Four contact pins carry a servo motor's three phases and earth from its plug to the leads inside. All four should be the same. The datum is the top of the plastic base they stand on.

1. Plug side: the socket takes a round pin of 1.6 mm that stands 4.1 above the base, or 4.6 at earth. It must find the socket without scraping.
2. Base: a 1.2 mm hole, 4.6 long. The pin must stay put when the plug is pushed on or pulled off.
3. Lead side: a 0.75 mm² wire is soldered on below the base.
4. The earth pin stands on a 0.5 mm tag with a 1.25 hole, soldered to it.
5. Current: 3.8 A continuous, 11 A at peak. Contact resistance must stay low for years.
6. Volume: 80,000 a year.

A round pin with one step is headed from wire and a knurl is rolled on its tail, which wastes no metal and suits 80,000 a year. Brass C260 forms cold, solders and conducts well enough: 3.8 A through the tail's 1.15 mm² is 3.3 A/mm².

The contact is 1.6 across and 4.1 high, and narrows over its last 0.6 to lead into the socket. It is gold plated, so no oxide builds up under the contact.

The tail is 1.212 across in a 1.2 hole, and that press alone can't be trusted against the plug's pull: a moulded hole may come out 0.03 wide, which would leave a plain pin 0.018 loose. So the tail has a straight knurl, 2 long and 1.3 over its crests, which is still 0.07 tight in such a hole. It starts 0.6 under the shoulder, below the earth tag, so that all of it bites into the base at every pin. The shoulder, 0.19 wide all round, rests on the base and takes the push. At 8 long, the tail leaves 3.4 below the base for the solder joint, or 2.9 on the earth pin, which stands on the tag. A plain tail would pass the tag's 1.25 hole, but the knurl does not: the tag's designer is asked to open that hole to 1.35, which still leaves the shoulder 0.12 all round to stand on. Then one pin serves all four places.

CAD program (FreeCAD, mm):

```python
"""Power pin."""

import FreeCAD as App
import Part
from FreeCAD import Vector

PIN_D = 1.6
PIN_UP = 4.1
TAIL_D, TAIL_GRIP, PIN_DOWN = 1.2, 0.012, 8
KNURL_D, KNURL_TOP, KNURL_END = 1.3, -0.6, -2.6  # over its crests; it starts below the earth tag, and bites into the base
GROOVES, GROOVE_R = 20, 0.555  # as deep as rolling needs to raise the crests
PIN_R, PIN_TAIL_R = PIN_D / 2, (TAIL_D + TAIL_GRIP) / 2
PIN_PROFILE = [(0, -PIN_DOWN), (PIN_TAIL_R - 0.2, -PIN_DOWN), (PIN_TAIL_R, 0.4 - PIN_DOWN),
               (PIN_TAIL_R, KNURL_END), (KNURL_D / 2, KNURL_END + 0.1), (KNURL_D / 2, KNURL_TOP), (PIN_TAIL_R, KNURL_TOP), (PIN_TAIL_R, 0), (PIN_R, 0),
               (PIN_R, PIN_UP - 0.6), (PIN_R - 0.15, PIN_UP - 0.2), (PIN_R - 0.45, PIN_UP), (0, PIN_UP)]


def outline(points):
    """A face through the points."""
    return Part.Face(Part.makePolygon(points + points[:1]))


def half_section(points):
    """The outline of (radius, z) points, ready to revolve about z."""
    return outline([Vector(r, 0, z) for r, z in points])


pin = half_section(PIN_PROFILE).revolve(Vector(0, 0, 0), Vector(0, 0, 1), 360)

# the knurl's grooves
groove_z = KNURL_TOP + 0.1
groove = outline([Vector(GROOVE_R, 0, groove_z),
                  Vector(GROOVE_R + 0.1, -0.1, groove_z),
                  Vector(GROOVE_R + 0.1, 0.1, groove_z)])
groove = groove.extrude(Vector(0, 0, KNURL_END - KNURL_TOP - 0.2))
pin = pin.cut([groove.rotated(Vector(0, 0, 0), Vector(0, 0, 1), i * 360 / GROOVES)
               for i in range(GROOVES)])

result = pin
Part.show(result)
```
